Carry one wheel of a sewer crawler and pass drive to it. Stations are in mm from the crawler's centre plane.

- 6.5 to 13.5: bevel wheel, bore 12 with two flats 10 apart, held by an M5 end screw.
- 13.5 to 24.5: roller bearing, bore 15.
- 24.5 to 33: gear pocket. The mating gear has module 1, 34 teeth and 20 degrees, 34 away.
- 40.5 to 55.5: ball bearing, bore 25, clamped from outside and removable by hand.
- 55.5 to 65: seal sleeve, bore 25.02, to be watertight underneath.
- 65 to 72.5: wheel hub with a hexagonal bore of 15, clamped against the sleeve by an M10 x 20 bolt over a 2.5 washer.
- Loads: 1,340 N across the axle at 167, and 13 N m.
- Sewage outside the seal, grease inside. 400 a year.

Gear teeth need hardness and the outer end needs rust resistance, so I choose 420 stainless. It is turned from bar, hobbed, hardened to 48 HRC and ground. Cutting the gear on the axle saves a joint; its face is 8 mm wide, with 0.25 mm free on each side in the pocket.

Diameters step up from the 12 mm stub to a 31 mm collar, which is the ball bearing's shoulder. The roller bearing's seat is 15.01 mm for a press fit. The ball bearing's is 24.99 mm, so that ring slides off by hand.

An O-ring groove, 22.6 mm at its root, seals under the sleeve. It is the most stressed section inboard of the wheel: 1,340 N x 107 mm = 143 N m, or about 130 MPa with the bolt's hole taken off.

The 25 mm journal stops at 64.5 mm, so the hub clamps the sleeve and not the axle. The hexagon is 14.95 mm across flats.

The model, in CadQuery:

```python
"""Axle."""

import math
import cadquery as cq

PITCH = {1.6: 0.35, 2: 0.4, 3: 0.5, 4: 0.7, 5: 0.8, 6: 1, 8: 1.25, 10: 1.5}
SLIP = 0.05
LEAD = 0.4
SLIDE = 0.01
CORE_X = 33
WEB_X = 24.5  # floor of the gear pockets
GEAR_M = 1
GEAR_TEETH = 34
BACKLASH = 0.1
GEAR_X = (WEB_X + 0.25, CORE_X - 0.25)
CROWN_X, STUB_D, STUB_FLATS = (6.5, 13.5), 12, 10
INNER_BEARING = (15, 35, 11)
OUTER_BEARING = (25, 52, 15)
OUTER_X = 40.5
SLEEVE_SEAL = (22.6, 1.5)
SLEEVE_GROOVE = (59, 61)
SEAT_FLATS, SEAT_D, SEAT_X, AXLE_START, AXLE_END, AXLE_COLLAR = 15, 17, 65, CROWN_X[0] + 0.2, 72, (19, 31)  # the axle ends in a hexagon
JOURNAL_END, AXLE_HOLLOW = SEAT_X - 0.5, 28  # the wheel seats on the sleeve; the hub bolt's hole is drilled on to this station
AXLE_FITS = (STUB_D - 0.03, INNER_BEARING[0] + 0.01, OUTER_BEARING[0] - SLIDE)  # stub and both journals
AXLE_THREADS = ((5, 10.5), (10, 19.5))  # size and depth in the stub and in the wheel end


def hexagon_cutter(z, flats, d, length):
    """Six flats on a round of diameter d, from z up."""
    return (
        cq.Workplane("XY", origin=(0, 0, z))
        .circle(d)
        .polygon(6, flats / math.cos(math.radians(30)))
        .extrude(length)
    )


def polar(r, angle):
    return r * math.cos(angle), r * math.sin(angle)


def involute(module, teeth, r, backlash):
    """Half a tooth's angle at radius r, for 20 degrees of pressure angle."""
    pressure = math.radians(20)
    roll = math.acos(min(module * teeth / 2 * math.cos(pressure) / r, 1))
    return (math.pi / 2 - backlash / module / 2) / teeth + math.tan(pressure) - pressure - math.tan(roll) + roll


def gear(z, module, teeth):
    """The outline of a spur gear, with a tooth on x."""
    pitch = module * teeth / 2
    root, tip = pitch - 1.25 * module, pitch + module
    foot = max(root, pitch * math.cos(math.radians(20)))
    radii = (foot, (foot + tip) / 2, tip)
    halves = [involute(module, teeth, r, 2 * BACKLASH * module) for r in radii]
    outline = cq.Workplane("XY", origin=(0, 0, z))
    for i in range(teeth):
        a = 2 * math.pi * i / teeth
        start = polar(root, a - halves[0])
        outline = outline.lineTo(*start) if i else outline.moveTo(*start)
        rising = [polar(r, a - h) for r, h in zip(radii, halves)]
        falling = [polar(r, a + h) for r, h in zip(radii, halves)]
        outline = (
            outline.lineTo(*rising[0])
            .threePointArc(rising[1], rising[2])
            .threePointArc(polar(tip, a), falling[2])
            .threePointArc(falling[1], falling[0])
            .lineTo(*polar(root, a + halves[0]))
        )
    return outline.close()


stub, inner, journal, small, large = (d / 2 for d in AXLE_FITS + AXLE_COLLAR)
root, (front, back) = SLEEVE_SEAL[0] / 2, SLEEVE_GROOVE
(stub_thread, stub_depth), (bolt, bolt_depth) = AXLE_THREADS

# Half the section of the turned piece, as (radius, z) corners
section = [
    (0, AXLE_START),
    (stub - LEAD, AXLE_START),
    (stub, AXLE_START + LEAD),
    (stub, CROWN_X[1]),
    (inner - LEAD, CROWN_X[1]),
    (inner, CROWN_X[1] + LEAD),
    (inner, WEB_X),
    (small, WEB_X),
    (small, GEAR_X[0]),
    (large, GEAR_X[0]),
    (large, OUTER_X - LEAD),
    (large - LEAD, OUTER_X),
    (journal, OUTER_X),
    (journal, front),
    (root, front),
    (root, back),
    (journal, back),
    (journal, JOURNAL_END - 1),
    (journal - 1, JOURNAL_END),
    (SEAT_D / 2, JOURNAL_END),
    (SEAT_D / 2, AXLE_END - 1),
    (SEAT_D / 2 - 1, AXLE_END),
    (0, AXLE_END),
]
axle = cq.Workplane("XZ").polyline(section).close().revolve(360, (0, 0, 0), (0, 1, 0))
axle = axle.union(gear(GEAR_X[0], GEAR_M, GEAR_TEETH).extrude(GEAR_X[1] - GEAR_X[0]))

stub_flats = (
    cq.Workplane("XY")
    .pushPoints([(0, side * (STUB_FLATS - SLIP + STUB_D) / 2) for side in (1, -1)])
    .rect(STUB_D, STUB_D)
    .extrude(CROWN_X[1])
)
axle = axle.cut(stub_flats)
axle = axle.cut(hexagon_cutter(JOURNAL_END, SEAT_FLATS - SLIP, SEAT_D, AXLE_END - JOURNAL_END))

# Blind coarse threads: the stub's is drilled two pitches deeper, the wheel end's on to the hollow
axle = (
    axle.faces("<Z")
    .workplane()
    .cboreHole(stub_thread - PITCH[stub_thread], stub_thread, stub_depth, stub_depth + 2 * PITCH[stub_thread])
    .faces(">Z")
    .workplane()
    .cboreHole(bolt - PITCH[bolt], bolt, bolt_depth, AXLE_END - AXLE_HOLLOW)
)

result = axle
```
